In a bend, an unpowered wheel box must shift sideways under its cart, from 3 mm inboard to 43 mm outboard of rest, and this plate carries the box's slewing ring while it slides. Measured from the swivel axis at rest, x inboard, it runs under two PTFE strips, 40 mm wide along y = -112 and y = 112 from x = -138 to 108, is guided by four fixed 18 mm sleeves at x = -88 and 88 on the same lines, and must stay clear of a skirt at x = -140. Below it hang a race of 180 mm outside diameter, 10.5 mm under the strips, with eight M8 screws on a 160 mm circle, and a 20 mm pin at x = 108 that may swing 25° each way; it bears 11 kN, and 60 are needed a year.

Sliding decides the outline. At 43 mm outboard the edge may reach x = -138, so at rest it ends at -95. There the outboard guide slots would break through the edge anyway, so I leave them open. The inboard slots are closed, and their ends stop the travel both ways. All are 18.8 mm wide, 0.8 mm over the sleeves.

The plate is laser-cut S235, 247 x 268 x 12 mm. A milled seat, 1.5 mm deep and 180.1 mm across, centres the race and leaves the 10.5 mm wanted. With 5.5 kN on each strip, 38 mm outside the nearest screws, the stress is about 52 MPa, with the holes on that line deducted.

An arc slot 23 mm wide, on a 108 mm radius, stops the pin at 25°. Paint would rub off under the strips, so the plate is zinc-plated.

The part in CadQuery (millimetres):

```python
"""Floating swivel plate. The outboard slots are open; the ends of the inboard ones are the float's stops"""

import math
import cadquery as cq

DECK_T = 6
DECK_TOP = 445
DECK_UNDER = DECK_TOP - DECK_T
BEAM_H = 100
BEAM_BOTTOM = DECK_UNDER - BEAM_H
PAD_OUT = 138
PAD_T = 19
PAD_X, PAD_Y = 88, 112  # the guide sleeves, from the swivel axis at rest
BOX_TOP = 266
RING_OD = 180
RING_H = 42
OUTER_PCD = 160
RING_SCREWS = 8
SEAT_DEPTH = 1.5
PILOT_PLAY = 0.1
SWIVEL = 25
PIN_D = 20
PIN_X = 108
PIN_PLAY = 1.5
RING_Z = BOX_TOP - SEAT_DEPTH
PLATE_Z = RING_Z + RING_H - SEAT_DEPTH
PAD_Z = BEAM_BOTTOM - PAD_T
FLOAT = (-3, 43)
STRIP_T = 3
SLEEVE_D = 18
SLEEVE_PLAY = 0.8
FLOAT_EDGES = (FLOAT[1] - PAD_OUT, 152)
PLATE_Y = 134
PLATE_HOLE = 122
FIXTURE_HOLE, FIXTURE_PITCH = 6.6, (140, 150)  # they hold a swivel plate for milling
FIXED_T = PAD_Z - PLATE_Z
FLOAT_T = FIXED_T - STRIP_T


def grid(width, height, x=0.0, y=0.0):
    """The four corners of a hole pattern."""
    return [(x + a * width / 2, y + b * height / 2) for a in (-1, 1) for b in (-1, 1)]


def polar(r, angle):
    return (r * math.cos(math.radians(angle)), r * math.sin(math.radians(angle)))


def circle_of(pcd, count, start):
    return [polar(pcd / 2, start + 360 * k / count) for k in range(count)]


def ring_holes(pcd):
    return circle_of(pcd, RING_SCREWS, 180 / RING_SCREWS)


PAD_HOLES = grid(2 * PAD_X, 2 * PAD_Y)
FIXTURE_HOLES = grid(*FIXTURE_PITCH)


def swivel_plate(edges, t):
    """With the outer race's seat and pilot underneath"""
    arc = SWIVEL - math.degrees(PIN_PLAY / PIN_X)
    inner = PIN_X - PIN_D / 2 - PIN_PLAY
    outer = PIN_X + PIN_D / 2 + PIN_PLAY
    pin_slot = (
        cq.Workplane("XY")
        .moveTo(*polar(outer, -arc))
        .threePointArc((outer, 0), polar(outer, arc))
        .tangentArcPoint(polar(inner, arc), relative=False)
        .threePointArc((inner, 0), polar(inner, -arc))
        .tangentArcPoint(polar(outer, -arc), relative=False)
        .close()
        .extrude(t)
    )  # its ends are the swivel's stops
    return (
        cq.Workplane("XY")
        .box(edges[1] - edges[0], 2 * PLATE_Y, t, centered=(True, True, False))
        .translate((sum(edges) / 2, 0, 0))
        .edges("|Z")
        .chamfer(5)
        .pushPoints([(0, 0)])
        .circle(PLATE_HOLE / 2)
        .cutBlind(t)
        .pushPoints(ring_holes(OUTER_PCD))
        .circle(8 / 2)
        .cutBlind(t)
        .pushPoints(FIXTURE_HOLES)
        .circle(FIXTURE_HOLE / 2)
        .cutBlind(t)
        .cut(pin_slot)
        .pushPoints([(0, 0)])
        .circle((RING_OD + PILOT_PLAY) / 2)
        .cutBlind(SEAT_DEPTH)
    )


plate = swivel_plate(FLOAT_EDGES, FLOAT_T)
for x, y in PAD_HOLES:
    start, end = x + FLOAT[0] + SLEEVE_PLAY / 2 if x > 0 else -PAD_OUT, x + FLOAT[1] - SLEEVE_PLAY / 2
    slot_d = SLEEVE_D + SLEEVE_PLAY
    slot = cq.Workplane("XY").center((start + end) / 2, y).slot2D(end - start + slot_d, slot_d).extrude(FLOAT_T)
    plate = plate.cut(slot)

result = plate
```
